- One side of a small cart pulled by a walking figure: shaft, side wall and axle bearing together. The same piece serves left and right.
- Datum: midway between the two screws in the figure's hand; x forward, z up, in mm.
- Hand: two 2 mm tapping screws, 7.5 apart along x, heads 3.5 wide. They must pull this piece against the hand.
- Cart floor: two tabs, 9.2 × 2.5, lying flat at x −49.3 and −91.3, z 0.
- Cross brace: one upright tab, 8.5 × 2.5, at x −35.9, z −7.3.
- Axle: 2 mm steel, turning at (−70.3, −9), with 25 N upward when a hand presses on the cart.
- The table is 30 below the datum with the cart level; the walking figure holds the datum 3 to 8 higher.
- Assembly by hand without glue, in dry rooms. 40,000 a year.

Shaft, wall and bearing all lie in one plane, so a single laser-cut piece of 2.5 mm plywood replaces a built-up frame.

A bar 9.5 mm high and 133 mm long runs from a rounded nose at the hand to the cart's tail. Two 2.3 mm holes let the screws pass freely, so they clamp.

The floor's slots are 9.1 × 2.4 mm and the brace's 8.4 × 2.4 mm, each 0.1 mm tight on its tab. The brace's slot reaches below the bar, so a prop 9.3 mm wide comes down round it. The prop ends at least 10 mm above the table.

A lug 13.8 mm wide carries the axle in a plain 2.3 mm hole. At 25 N the wood sees 25 / (2 × 2.5) = 5 MPa, which a slow axle can run on without a bush.

Above the bar, four posts carry a 57 mm rail with three windows between them.

CAD program (CadQuery, mm):

```python
"""Cart side, drawn flat from the brief's datum: x forward, y for the brief's z, thickness along z."""

import cadquery as cq

PLY = 2.5
PLY_MEASURED = 2.5  # 2.3 to 2.7, entered for each batch of sheet; it sets the slots' width and nothing else
TAB_GRIP = 0.1  # a tab is this much longer and thicker than its slot
SLOT_W = PLY_MEASURED - TAB_GRIP
CORNER_R = 1.5
TAB = 8.5
FLOOR_TAB = 9.2
WIRE = 2
RUNNING_PLAY = 0.3
RUNNING_HOLE = WIRE + RUNNING_PLAY
SCREW_CLEAR = 2.3
HAND_SCREW_PITCH = 7.5
BAR_H = 9.5
BAR_FRONT, BAR_REAR = 16.5, -116.5
RAIL_X = -66
RAIL_L = 57
RAIL_H = 5.4
RAIL_TOP = 19
POST_W = 3.6
WINDOW_W = 10.2
WINDOWS = 3
AXLE_X, AXLE_Z = -70.3, -9
LUG_W = 13.8
LUG_BOTTOM = -14.2
LUG_R = 2.5
PROP_X = -35.9
PROP_W = 9.3
PROP_BOTTOM = -19.7
BRACE_TAB_Z = -7.3
FLOOR_TAB_PITCH = 42


def leg(x, width, bottom, radius):
    """A leg from the bar's middle down to bottom, its lower corners rounded."""
    return (
        cq.Workplane("XY")
        .box(width, -bottom, PLY, centered=(True, False, True))
        .edges("|Z and <Y")
        .fillet(radius)
        .translate((x, bottom, 0))
    )


window_h = RAIL_TOP - RAIL_H - BAR_H / 2
nose = BAR_FRONT - BAR_H / 2

bar = (
    cq.Workplane("XY", origin=(0, 0, -PLY / 2))
    .moveTo(BAR_REAR, -BAR_H / 2)
    .lineTo(nose, -BAR_H / 2)
    .threePointArc((BAR_FRONT, 0), (nose, BAR_H / 2))
    .lineTo(BAR_REAR, BAR_H / 2)
    .close()
    .extrude(PLY)
    .edges("|Z and <X")
    .fillet(CORNER_R)
)
rail = (
    cq.Workplane("XY")
    .box(RAIL_L, RAIL_H, PLY)
    .edges("|Z")
    .fillet(CORNER_R / 2)
    .translate((RAIL_X, RAIL_TOP - RAIL_H / 2, 0))
)
posts = (
    cq.Workplane("XY", origin=(RAIL_X, BAR_H / 2 + window_h / 2, 0))
    .rarray(WINDOW_W + POST_W, 1, WINDOWS + 1, 1)
    .box(POST_W, window_h, PLY)
)

side = (
    bar.union(posts)
    .union(rail)
    .union(leg(PROP_X, PROP_W, PROP_BOTTOM, CORNER_R))
    .union(leg(AXLE_X, LUG_W, LUG_BOTTOM, LUG_R))
)

# slots, each gripping its tab
side = (
    side.faces(">Z")
    .workplane(origin=(0, 0, 0))
    .pushPoints([(AXLE_X - FLOOR_TAB_PITCH / 2, 0), (AXLE_X + FLOOR_TAB_PITCH / 2, 0)])
    .rect(FLOOR_TAB - TAB_GRIP, SLOT_W)
    .cutThruAll()
    .pushPoints([(PROP_X, BRACE_TAB_Z)])
    .rect(SLOT_W, TAB - TAB_GRIP)
    .cutThruAll()
)

# axle and hand screws
side = (
    side.faces(">Z")
    .workplane(origin=(0, 0, 0))
    .pushPoints([(AXLE_X, AXLE_Z)])
    .hole(RUNNING_HOLE)
    .pushPoints([(-HAND_SCREW_PITCH / 2, 0), (HAND_SCREW_PITCH / 2, 0)])
    .hole(SCREW_CLEAR)
)

result = side
```
